We need the last gear and output shaft of a steering servo. Underside z = 0; the stop nub points to +x at centre.

- Driven 3:1 by a PBT-GF30 pinion at −x, 7.145 mm centres: 7 teeth, module 0.5, shift +0.4, 20°, to z 4.15. Tooth force 44 N, 55 at 6 V.
- Sensor shaft from below: 1.4 mm, tip z 4.4, with a flat 0.4 mm off the axis over its last 2.6 mm, facing +x at centre. It turns without play but must not take the thumb's 50 N; a 2.4 mm hub at z −0.05 does.
- Lid: 6.0 mm bore, z 4.3 to 6.3; boss face z 4.3; ceiling z 5.3. Two stop ribs, 1 mm deep, radius 3.7 to 6.2, meet a 2.8 mm wide nub at ±95°.
- Horn: 46 splines, 5.9 mm across, 3.5 deep, 2 mm tapping screw. Shaft tip z 10.6.

Room 11.8 mm wide; damp; 200,000 a year.

A 21-tooth wheel with a 4.1 mm face takes the 44 N. I estimate 75 MPa at its roots, beyond plain acetal, so it is PA6-GF30, good for about 110.

The sensor's socket slides. It is 1.42 mm across and 4.8 mm deep, so 0.4 mm stays free over the shaft's tip, and a thumb's push lands on the hub below. Two blunt ribs on the socket's flat crush by 0.05 mm and take up the play. Above it, 0.8 mm of plastic separates the socket from the 1.7 mm pilot for the horn's screw.

The journal is 5.9 mm, like the splines, so the shaft passes straight through the lid. A 7.2 mm collar ends 0.1 mm under the lid's boss and takes a pull. The nub stands on teeth that never mesh and ends 0.2 mm below the ceiling.

Three pockets, 2.4 mm deep, core the thick body from below. Gates sit in wells on the spokes between them. Splines, teeth and nub come from one mould insert, which keeps them in phase.

The model, in CadQuery:

```python
"""Output gear."""

import math
import cadquery as cq


class Teeth:
    def __init__(self, count, shift, foot_d, tip_d):
        self.count, self.shift, self.foot_d, self.tip_d = count, shift, foot_d, tip_d


class Mesh:
    def __init__(self, module, pinion, wheel, width, way):  # way: from the pinion to its wheel, in degrees
        self.module, self.pinion, self.wheel, self.width, self.way = module, pinion, wheel, width, way


DRAFT = 0.5
SLOPE = math.tan(math.radians(DRAFT))
WALL = 1.0
UPPER_SEAM = 19.5
LEAD_IN, SMALL_LEAD_IN = 0.3, 0.15
CROWN_H = 10.5
JOURNAL_BOSS_H = 1.0
DECK_Z = 18.2
FIRST = Mesh(0.2, Teeth(10, 0.5, 1.88, 2.56), Teeth(57, -0.8, 10.87, 11.5), 0.8, 0)  # motor to first gear
SECOND = Mesh(0.3, Teeth(10, 0.5, 2.82, 3.85), Teeth(37, -0.22, 10.62, 11.6), 1.1, 0)
THIRD = Mesh(0.4, Teeth(8, 0.6, 2.98, 4.34), Teeth(27, -0.22, 10.24, 11.5), 2.1, 180)
LAST = Mesh(0.5, Teeth(7, 0.4, 3.24, 4.81), Teeth(21, -0.1, 9.89, 11.34), 4.1, 0)  # third gear to output
PRESSURE_ANGLE = math.radians(20)
THINNING = 0.015  # off each tooth; with the shifts it leaves 0.03 to 0.04 of backlash at these centres
FLANK_POINTS = 6
DECK_GAP = 0.3
WHEEL_GAP = 0.4
END_PLAY = 0.1
FIRST_Z = DECK_Z + DECK_GAP
SECOND_Z = FIRST_Z + FIRST.width + WHEEL_GAP
THIRD_Z = SECOND_Z + SECOND.width + WHEEL_GAP
OUTPUT_Z = THIRD_Z + THIRD.width + WHEEL_GAP
CEILING_Z = UPPER_SEAM + CROWN_H - WALL
WELL_D, WELL_DEPTH, WELL_R, WELLS, WELL_ANGLE = 1.2, 0.3, 2.7, 3, 60  # each gate breaks off in a well, below the running face
TIP_Z = 34.3
SPLINE_D, SPLINE_ROOT_D, SPLINE_TEETH, SPLINE_L = 5.9, 5.6, 46, 3.9  # takes the car's own 46-tooth horn or servo saver
GROOVE_ROOT_W, GROOVE_ANGLE = 0.07, 70
TIP_R = 0.5
HORN_PILOT_D, HORN_PILOT_DEPTH = 1.7, 5.0  # for the horn's 2 mm tapping screw
COLLAR_D = 7.2
NUB_W, NUB_FROM_R, NUB_TO_R, NUB_GAP = 2.8, 3.85, 5.65, 0.2
CORING_W, CORING_DEPTH, SPOKE_W = 1.3, 2.4, 1.8
POT_SHAFT_D, POT_FLAT, FLAT_L = 1.4, 0.4, 2.6
KEY_L, KEY_PLAY, KEY_END_ROOM = 4.4, 0.02, 0.4  # of the shaft in the output gear: its length, its play on the diameter, and the room over its tip and shoulder
KEY_RIB_H, KEY_RIB_PITCH = 0.15, 0.9  # crush ribs on the socket's flat; the core pin is fitted so that the greased shaft slides at 7 to 14 N
KEY_RIB_L, KEY_RIB_LAND, KEY_RIB_CRUSH = 1.3, 0.1, 0.05  # from the socket's floor, across the crest, and into the shaft


def cored_hole(d, depth, lead_in=LEAD_IN, draft=SLOPE):
    """A core pin from z = 0 upward, d across at its root, with a lead-in at the hole's mouth."""
    return (
        cq.Workplane("XZ")
        .polyline([(0, 0), (d / 2 + lead_in, 0), (d / 2, lead_in), (d / 2 - draft * (depth - lead_in), depth), (0, depth)])
        .close()
        .revolve(360, (0, 0, 0), (0, 1, 0))
    )


def seat(d, depth):
    """A full round seat or bearing from z = 0 upward, without draft."""
    return cored_hole(d, depth, lead_in=SMALL_LEAD_IN, draft=0)


def gear_outline(mesh, teeth, first_tooth):
    """Involute spur teeth with full round roots; the first points that many degrees from +x."""
    pitch_r = mesh.module * teeth.count / 2
    base_r = pitch_r * math.cos(PRESSURE_ANGLE)
    thickness = mesh.module * (math.pi / 2 + 2 * teeth.shift * math.tan(PRESSURE_ANGLE)) - THINNING

    def involute(angle):
        return math.tan(angle) - angle

    def flank_angle(r):
        return math.acos(min(base_r / r, 1))

    def half_tooth(r):
        return thickness / (2 * pitch_r) + involute(PRESSURE_ANGLE) - involute(flank_angle(r))

    def point(r, angle):
        return cq.Vector(r * math.cos(angle), r * math.sin(angle), 0)

    foot_r, tip_r = teeth.foot_d / 2, teeth.tip_d / 2
    radii = [foot_r + (tip_r - foot_r) * (k / (FLANK_POINTS - 1)) ** 1.5 for k in range(FLANK_POINTS)]
    step = 2 * math.pi / teeth.count
    edges = []
    for at in (math.radians(first_tooth) + k * step for k in range(teeth.count)):
        rising = [point(r, at - half_tooth(r)) for r in radii]
        falling = [point(r, at + half_tooth(r)) for r in reversed(radii)]
        inward = point(-1, at + half_tooth(foot_r) - flank_angle(foot_r))
        edges += [
            cq.Edge.makeSpline(rising),
            cq.Edge.makeLine(rising[-1], falling[0]),
            cq.Edge.makeSpline(falling),
            cq.Edge.makeTangentArc(falling[-1], inward, point(foot_r, at + step - half_tooth(foot_r))),
        ]
    return cq.Workplane("XY").newObject([cq.Wire.assembleEdges(edges)]).toPending()


def wheel_outline(mesh):
    """A gap faces the pinion."""
    return gear_outline(mesh, mesh.wheel, mesh.way + 180 + 180 / mesh.wheel.count)


def gate_well():
    """From z = 0 upward."""
    return cq.Solid.makeCone(WELL_D / 2, WELL_D / 2 - WELL_DEPTH / 3, WELL_DEPTH)


def key_socket():
    """A D in which the potentiometer's shaft slides, so that the case takes the thrust.

    Two short, blunt ribs on its flat hold the shaft against the back of the bore, on the gear's axis, and keep the feedback free of play.
    """
    flat_z, depth = KEY_L - FLAT_L + KEY_END_ROOM, KEY_L + KEY_END_ROOM
    bore_d, crest, rib_z = POT_SHAFT_D + KEY_PLAY, POT_FLAT - KEY_RIB_CRUSH, depth - KEY_RIB_L
    flat_x = crest + KEY_RIB_H
    plan = [(flat_x + bore_d, -bore_d / 2), (flat_x, -bore_d / 2)]
    for y in (-KEY_RIB_PITCH / 2, KEY_RIB_PITCH / 2):
        plan += [
            (flat_x, y - KEY_RIB_LAND / 2 - KEY_RIB_H),
            (crest, y - KEY_RIB_LAND / 2),
            (crest, y + KEY_RIB_LAND / 2),
            (flat_x, y + KEY_RIB_LAND / 2 + KEY_RIB_H),
        ]
    plan += [(flat_x, bore_d / 2), (flat_x + bore_d, bore_d / 2)]
    ribs = cq.Workplane("XY").workplane(offset=flat_z).polyline(plan).close().extrude(depth - flat_z)
    flat = (
        cq.Workplane("XZ")
        .polyline([(bore_d, flat_z), (bore_d / 2 + KEY_PLAY, flat_z), (flat_x, flat_z + LEAD_IN), (flat_x, rib_z - LEAD_IN),
                   (crest, rib_z), (crest, depth), (bore_d, depth)])
        .close()
        .extrude(bore_d, both=True)
        .intersect(ribs)
    )
    return seat(bore_d, depth).translate((KEY_PLAY / 2, 0, 0)).cut(flat)


def output_coring():
    """Three pockets between the spokes that take the gates."""
    foot = CORING_W / 2
    top = foot - CORING_DEPTH / math.tan(math.radians(87))
    spokes = (
        cq.Workplane("XY")
        .polarArray(WELL_R, WELL_ANGLE, 360, WELLS)
        .rect(2 * CORING_W, SPOKE_W)
        .extrude(CORING_DEPTH, taper=-2 * DRAFT)
    )
    return (
        cq.Workplane("XZ")
        .polyline([(WELL_R - foot, 0), (WELL_R + foot, 0), (WELL_R + top, CORING_DEPTH), (WELL_R - top, CORING_DEPTH)])
        .close()
        .revolve(360, (0, 0, 0), (0, 1, 0))
        .faces(">Z")
        .edges()
        .fillet(0.4)
        .cut(spokes)
    )


ceiling, tip = CEILING_Z - OUTPUT_Z, TIP_Z - OUTPUT_Z

# Journal and splined shaft
depth = (SPLINE_D - SPLINE_ROOT_D) / 2
root, mouth = GROOVE_ROOT_W / 2, GROOVE_ROOT_W / 2 + depth * math.tan(math.radians(GROOVE_ANGLE / 2))
groove = cq.Wire.makePolygon(
    [cq.Vector(0, -root, 0), cq.Vector(depth, -mouth, 0), cq.Vector(depth, mouth, 0), cq.Vector(0, root, 0)], close=True
)
grooves = (
    cq.Workplane("XY")
    .workplane(offset=tip - SPLINE_L)
    .polarArray(SPLINE_ROOT_D / 2, 0, 360, SPLINE_TEETH)
    .eachpoint(lambda loc: groove.moved(loc), True)
    .extrude(SPLINE_L)
)
horn_pilot = cored_hole(HORN_PILOT_D, HORN_PILOT_DEPTH).rotate((0, 0, 0), (1, 0, 0), 180).translate((0, 0, tip))
gear = (
    cq.Workplane("XY")
    .circle(SPLINE_D / 2)
    .extrude(tip)
    .faces(">Z")
    .edges()
    .fillet(TIP_R)
    .cut(grooves)
    .cut(horn_pilot)
)

# Wheel, thrust collar and stop nub; the nub stands on teeth that never mesh
wheel = wheel_outline(LAST).extrude(LAST.width)
collar = cq.Workplane("XY").circle(COLLAR_D / 2).extrude(ceiling - JOURNAL_BOSS_H - END_PLAY)
nub = (
    cq.Workplane("XY")
    .circle(NUB_TO_R)
    .circle(NUB_FROM_R)
    .extrude(ceiling - NUB_GAP)
    .intersect(cq.Workplane("XY").box(NUB_TO_R + WALL, NUB_W, ceiling, centered=(False, True, False)))
)
gear = gear.union(wheel).union(collar).union(nub)

# Coring, gate wells and the socket for the potentiometer's shaft
wells = (
    cq.Workplane("XY")
    .polarArray(WELL_R, WELL_ANGLE, 360, WELLS)
    .eachpoint(lambda loc: gate_well().moved(loc), True)
)
gear = gear.cut(output_coring()).cut(wells).cut(key_socket())

result = gear
```
